A 36 mm chromed rod slides 252 mm out of a robot's balancing cylinder with each stretch of the arm, and this piece guides it and holds its seal against 210 bar. Measured from the front face of the cylinder's head, the head has a 60.6 mm bore, with oil galleries opening from 17.7 mm depth, and six M8 threads on radius 41; a 36 × 46 × 7 mm rod seal goes in from the front, closed by a cap with a 46 mm pilot, 3 mm long, under the same screws. The oil pushes outward with 39 kN, dust and water stay beyond the cap, and 400 are needed a year.

Iron runs well on a chromed rod in oil, so a gland of ductile iron needs no separate bush. Its bore is 36.06 mm and guides the rod over 15 mm.

The spigot reaches 14 mm into the head and stops more than 3 mm before the galleries. It is 60.54 mm thick, so only 0.03 mm is left at each side for the O-ring to creep into. The groove is 4 mm wide and 2.37 mm deep; it squeezes a 3 mm cord by a fifth.

The seal's room is 46 mm wide and 11 mm deep. The cap's pilot fills 3 mm of it, which leaves 8 mm for a 7 mm seal. The room is open at the front, so the seal drops in without being folded.

A flange of 100 mm, 12 mm thick, takes the six screws in 9 mm holes. Each carries 39 / 6 = 6.5 kN. All of it is turned from bar, and a jig guides the drill.

CAD program (build123d, mm):

```python
"""Gland."""

import math
from collections import namedtuple
from build123d import *

CUT = Mode.SUBTRACT
PITCH = {3: 0.5, 4: 0.7, 5: 0.8, 6: 1, 8: 1.25, 10: 1.5, 12: 1.75, 16: 2, 20: 2.5, 24: 3}
CLEAR = {3: 3.4, 4: 4.5, 5: 5.5, 6: 6.6, 8: 9, 10: 11, 12: 13.5, 16: 17.5, 20: 22, 24: 25}


def polar(r, angle, about=(0, 0)):
    return (about[0] + r * math.cos(math.radians(angle)), about[1] + r * math.sin(math.radians(angle)))


def ring(r, count, start=0, about=(0, 0)):
    return [polar(r, start + 360 * k / count, about) for k in range(count)]


def oblong(x0, x1, y0, y1, r=0):
    return [(x0, y0, r), (x1, y0, r), (x1, y1, r), (x0, y1, r)]


def up(z, at=(0, 0)):
    """A face at height z that looks along +Z."""
    return Plane((*at, z), (1, 0, 0), (0, 0, 1))


def outline(points, at=Plane.XY):
    """A closed sketch through (x, y) or (x, y, corner radius)."""
    if sum(p[0] * q[1] - p[1] * q[0] for p, q in zip(points, [*points[1:], points[0]])) < 0:
        points = points[::-1]
    spots, corners = [Vector(*p[:2]) for p in points], []
    for k, p in enumerate(spots):
        r = points[k][2] if len(points[k]) > 2 else 0
        a, b = (spots[k - 1] - p).normalized(), (spots[(k + 1) % len(spots)] - p).normalized()
        half = math.radians(a.get_angle(b)) / 2
        leg = r / math.tan(half)
        corners.append((p + a * leg, p + (a + b).normalized() * (r / math.sin(half) - r), p + b * leg) if r else (p,))
    edges = []
    for corner, after in zip(corners, corners[1:] + corners[:1]):
        if len(corner) == 3:
            edges.append(Edge.make_three_point_arc(*corner))
        if (after[0] - corner[-1]).length > 1e-6:
            edges.append(Edge.make_line(corner[-1], after[0]))
    return at * Face(Wire(edges))


def disc(d, at=Plane.XY, spot=(0, 0)):
    return at * Face(Wire.make_circle(d / 2, Plane((*spot, 0))))


def turned(profile, at=Plane.XY, mode=Mode.ADD):
    """Revolves (radius, height) about the normal of at."""
    return revolve(outline(profile, Plane(at.origin, at.x_dir, -at.y_dir)), Axis(at.origin, at.z_dir), mode=mode)


def raised(sketch, at, height, mode=Mode.ADD):
    """Extrudes an outline's points, or a diameter, from the face at."""
    return extrude(outline(sketch, at) if isinstance(sketch, list) else disc(sketch, at), height, dir=at.z_dir, mode=mode)


Holes = namedtuple("Holes", "name face spots d depth kind sink pitch", defaults=("drill", None, None))
LEAD_IN = 0.8


def hole_profile(holes):
    r, depth = holes.d / 2, holes.depth
    if holes.kind == "tap":
        pitch = holes.pitch or PITCH[holes.d]
        core, floor = r - pitch / 2, depth + 2 * pitch
        end = [(r, -depth), (core, -depth), (core, -floor), (0, -floor - 0.6 * core)]
    else:
        end = [(r, -depth), (0, -depth - 0.6 * r * (holes.kind in ("blind", "dowel")))]
    mouth = [(holes.sink[0] / 2, 0), (holes.sink[0] / 2, -holes.sink[1]), (r, -holes.sink[1])] if holes.sink else [(r, 0)]
    return [(0, 0), *mouth, *end]


def cutters(feature):
    if isinstance(feature, Holes):
        tool = turned(hole_profile(feature), mode=Mode.PRIVATE)
        return [feature.face.location * Pos(*spot) * tool for spot in feature.spots]
    r, lead, span = feature.d / 2, feature.lead, feature.span / 2
    if lead:
        return [turned([(0, 0), (r, 0), (r, lead - LEAD_IN), (r + LEAD_IN, lead), (0, lead)], feature.face, Mode.PRIVATE)]
    return [raised(oblong(-r - span, r + span, -r, r, r) if span else feature.d, feature.face, feature.high, Mode.PRIVATE)]


def machine(*features):
    """Cuts seats and patterns of holes into the piece that is being built."""
    add([tool for feature in features for tool in cutters(feature)], mode=CUT)


def make_round(profile):
    with BuildPart() as part:
        turned(profile)
    return part.part


def make_hollow(profile):
    outside, bore = profile
    return make_round(outside + bore[::-1])


def through(name, spots, thread, t):
    return Holes(name, up(t), spots, CLEAR[thread], t)


ROD_D = 36
MANIFOLD_T = 50
GLAND_TAPS = Holes("gland screws", up(MANIFOLD_T), ring(41, 6), 8, 16, "tap")
GLAND_T, ROD_WAY = 12, ROD_D / 2 + 0.03
ROD_SEAL = (46, 7)
GLAND = ([(29.5, -14), (30.27, -12), (30.27, -9), (27.9, -9), (27.9, -5), (30.27, -5), (30.27, 0), (50, 0), (50, GLAND_T)],
         [(ROD_WAY, -14), (ROD_WAY, 1), (ROD_SEAL[0] / 2, 1), (ROD_SEAL[0] / 2, GLAND_T - 0.5), (ROD_SEAL[0] / 2 + 0.5, GLAND_T)])
GLAND_HOLES, GLAND_CAP_HOLES = (through("gland screws", GLAND_TAPS.spots, 8, t) for t in (GLAND_T, 6))
profile = GLAND
holes = GLAND_HOLES

with BuildPart() as gland:
    add(make_hollow(profile))
    machine(holes)

result = gland.part
```
